One floor for the electronics inside a drone's body, 150 a year. Datum: the centre line and the rear face of the front frame, aft positive.

Supports:
- front frame, 3 mm thick, with a mortise 60 mm wide
- rear frame from 216 to 219, with a slot 58 mm wide; the plate runs on through it. Over the slot the frame is open, 40 mm wide, for the motor controller, and a notch on the centre line, 8 mm wide and 2 mm deep below the plate, lets a pressed-in nut pass.
- a saddle below, from 172 to 184
- two feet from above, 3 mm thick, which bear on it at x ±43.5, from 71 to 81

On top:
- autopilot tray on four M3 mounts: x ±28, at 8 and 56
- power board on four M3 standoffs: x ±41, at 100 and 196. The parachute stands on these too, and presses with 45 N at landing.
- motor controller, 36 × 76 mm, with M3 screws on the centre line at 203 and 299. It must lose its heat into the plate.

Below hangs a landing cushion on two M3 screws put in from above, x ±16, at 92. It pushes up with 60 N.

The body is 120 mm wide inside at this height, and narrows behind the rear frame to 95 mm at 311. Only the top is reachable later.

Heat decides the material: plywood would hold these loads, but it would insulate the controller. I use 1.5 mm 5052 aluminium, laser-cut flat.

Nobody can hold a nut under the plate later, so nuts and standoffs are pressed into the sheet, which 5052 is soft enough for. Their ten holes are drilled to 4.2 mm, because press-in parts need a truer hole than the laser leaves. The cushion's two screws pass through 3.4 mm holes.

The main part is 94 mm wide. A 60 mm tongue enters the front frame, and a 58 mm tail passes through the rear frame and ends 311 mm behind the datum. The tail has no opening but one nut's hole, so the controller's heat can spread.

Three openings further forward, between the screw points, take out about 22 g. With supports at both frames and at the saddle, the plate needs no bent edges.

CAD program (build123d, mm):

```python
"""Equipment plate. Carries the electronics and the cushion, and cools the motor controller.
y runs aft, and the datum, the front frame's rear face, lies at y = 564; the plate's underside lies on z = 0."""

from build123d import *

WEB = 3
SPAR_FRAME = 561
REAR_FRAME = 780
FLOOR_TAB = 60
PLATE = 1.5
PLATE_HALF = 47
PLATE_TAIL = 29
PLATE_END = 875
CLINCH_D = 4.2
POWER_Y = 712
POWER_HOLES = (96, 82)
MOUNTS = [(x, y) for y in (572, 620) for x in (-28, 28)]
CONTROLLER_Y = 815
CONTROLLER_HOLES = 96
CUSHION_BOLTS = [(x, 656) for x in (-16, 16)]
CLEAR = {2: 2.4, 2.5: 2.9, 3: 3.4, 4: 4.5}


def window(half, y0, y1, radius):
    with BuildSketch() as outline:
        with Locations((0, (y0 + y1) / 2)):
            RectangleRounded(2 * half, y1 - y0, radius)
    return outline.sketch


BOARD_POSTS = [(hand * POWER_HOLES[1] / 2, POWER_Y + end * POWER_HOLES[0] / 2) for end in (-1, 1) for hand in (-1, 1)]
CONTROLLER_BOLTS = [(0, CONTROLLER_Y + end * CONTROLLER_HOLES / 2) for end in (-1, 1)]
CLINCH_NUTS = MOUNTS + CONTROLLER_BOLTS

front = SPAR_FRAME + WEB
with BuildPart() as plate:
    with BuildSketch():
        add(window(PLATE_HALF, front, REAR_FRAME, 4))
        add(window(PLATE_TAIL, REAR_FRAME - 10, PLATE_END, 4))
        add(window(FLOOR_TAB / 2, SPAR_FRAME, front + 10, 1))
        for half, y0, y1 in ((22, 580, 612), (26, 628, 648), (26, 668, 728)):
            add(window(half, y0, y1, 8), mode=Mode.SUBTRACT)
        with Locations(*CUSHION_BOLTS):
            Circle(CLEAR[3] / 2, mode=Mode.SUBTRACT)
        with Locations(*BOARD_POSTS, *CLINCH_NUTS):
            Circle(CLINCH_D / 2, mode=Mode.SUBTRACT)
    extrude(amount=PLATE)

result = plate.part
```
